- Joins a ball nut to the stage that it drives, and strikes the end buffers. 400 a year.
- Datum: screw axis; x 0 where the nut's flange seats, positive toward the flange.
- Nut: 36 g6 body, 41 long behind the seat. Flange 58 across and 10 thick, flats 22 above and below the axis; six M6 screws on a 47 circle at 0, ±45, ±135 and 180° from the y axis, heads 6 high.
- Stage: underside 27 above the axis, with a 2 mm shim between. M6 screws at x −4 and −34, y ±37.5. A 6 mm dowel at x −19, y −37.5 stands 8 mm below the shim.
- The nut must be able to find the screw's axis sideways before tightening.
- Buffers: 50 wide, from 16 to 32 below the axis, to be met at x 17 and x −46.
- Bed: 33 below the axis.
- Thrust 2,000 N; blow 10 kN.
- Oily.

Sideways freedom with firm thrust decides the dowel's seat: a slot across the travel, 6.02 wide and 7 long. The pin pushes along x while the block slides in y until the screw centres it.

Continuously cast iron bar is dense and mills easily. Bore and flange seat come from one set-up, so the nut stands square. The body is 60 wide, with 12 mm beside the bore and 7 mm above it.

Wings 92 wide and 16 thick reach the stage's screws. They run on 8 mm past the seat, with a 61 mm gap for the flange; without that, the front screw holes would have 1 mm of wall.

A lip passes 0.5 mm under the nut's flat and reaches x 17, 1 mm beyond the screw heads, so it strikes first; after 1 mm of squeeze two heads press too. The back face meets the other buffer. The underside clears the bed by 2 mm.

The model, in CadQuery:

```python
"""Nut block. The stage's dowel takes the thrust in a slot, so that the block finds the screw's axis sideways."""

import math
import cadquery as cq

M4 = 4
M5 = 5
M6 = 6
M8 = 8
PITCH = {M4: 0.7, M5: 0.8, M6: 1, M8: 1.25}
PILOT_EXTRA = 3  # a blind hole is drilled so much deeper than its thread
DRILL_POINT = 118
DOWEL_DRILL = 5.8
DOWEL_SLIP = 6.02  # reamed F7 in the piece that comes off the pin
DOWEL_DEEP = 12
DOWEL_SLOT = 7  # length of the slot, as wide as the slip hole, in which a pin locates one way only
LEAD_IN = 0.5
MOUTH = 0.3  # the smaller lead-in, of dowel holes, seats and pegs
GUIDE_H = 40
SEAT_Z = 37
AXIS_Z = 50
STAGE_Z = SEAT_Z + GUIDE_H
BLOCK_AT, BLOCK_HOLES = -35, (30, 75)  # the nut block's screws
NUT_D = 36
NUT_PCD = 47
NUT_ANGLES = (0, 45, 135, 180, 225, 315)
NUT_AT = -16  # from the stage's middle
BLOCK_L, BLOCK_W, BLOCK_BELOW, BLOCK_THREAD = 46, 60, 31, 12
WING_W, WING_T = 92, 16
WING_OUT, WING_GAP = 8, 61  # the wings reach on past the seat, on both sides of the nut's flange
LIP_L, LIP_T = 17, 8.5  # reaches under the nut's flat and past its screw heads to meet the buffer
SHIM_T = 2
BLOCK_TOP = STAGE_Z - SHIM_T - AXIS_Z
LOW = (False, True, False)  # centred on y only


def polar(r, angle):
    return r * math.cos(math.radians(angle)), r * math.sin(math.radians(angle))


BLOCK_DOWEL = (BLOCK_AT - NUT_AT, -BLOCK_HOLES[1] / 2)
NUT_SCREWS = [polar(NUT_PCD / 2, angle) for angle in NUT_ANGLES]


def point_length(d):
    return d / 2 / math.tan(math.radians(DRILL_POINT / 2))


def tapped_hole(d, deep):
    """What a tapped blind hole takes away: its size to the depth, then the drilled hole with its point."""
    pilot = d - PITCH[d]
    bottom = -deep - PILOT_EXTRA
    return (
        cq.Workplane("XZ")
        .polyline([(0, 0), (d / 2, 0), (d / 2, -deep), (pilot / 2, -deep), (pilot / 2, bottom), (0, bottom - point_length(pilot))])
        .close()
        .revolve(360, (0, 0, 0), (0, 1, 0))
    )


wings = (
    cq.Workplane(origin=(-BLOCK_L, 0, BLOCK_TOP - WING_T))
    .box(BLOCK_L + WING_OUT, WING_W, WING_T, centered=LOW)
    .cut(cq.Workplane(origin=(0, 0, BLOCK_TOP - WING_T)).box(WING_OUT, WING_GAP, WING_T, centered=LOW))
)
block = (
    cq.Workplane(origin=(-BLOCK_L, 0, -BLOCK_BELOW))
    .box(BLOCK_L, BLOCK_W, BLOCK_TOP + BLOCK_BELOW, centered=LOW)
    .union(wings)
)

# the nut's seat and its screws
block = (
    block.copyWorkplane(cq.Workplane("YZ"))
    .pushPoints([(0, 0)])
    .cskHole(NUT_D, NUT_D + 2 * LEAD_IN, 90)
)
tapping = tapped_hole(M6, BLOCK_THREAD).val()
block = block.cut(cq.Workplane("YZ").pushPoints(NUT_SCREWS).eachpoint(lambda at: tapping.moved(at), True))

block = block.union(cq.Workplane(origin=(0, 0, -BLOCK_BELOW)).box(LIP_L, BLOCK_W, LIP_T, centered=LOW))

# the block's screws
block = (
    block.copyWorkplane(cq.Workplane(origin=(BLOCK_AT - NUT_AT, 0, BLOCK_TOP)))
    .rarray(*BLOCK_HOLES, 2, 2)
    .hole(M6)
)

# the slip hole, milled out to a slot along y
x, y = BLOCK_DOWEL
dowel_plane = cq.Workplane(origin=(x, y, BLOCK_TOP))
block = (
    block.copyWorkplane(dowel_plane)
    .slot2D(DOWEL_SLOT, DOWEL_SLIP, 90)
    .cutBlind(-DOWEL_DEEP)
    .edges(cq.selectors.BoxSelector(
        (x - DOWEL_SLOT, y - DOWEL_SLOT, BLOCK_TOP - 0.1),
        (x + DOWEL_SLOT, y + DOWEL_SLOT, BLOCK_TOP + 0.1),
    ))
    .chamfer(MOUTH)
    .copyWorkplane(dowel_plane)
    .pushPoints([(0, 0)])
    .hole(DOWEL_DRILL)
)

result = block
```
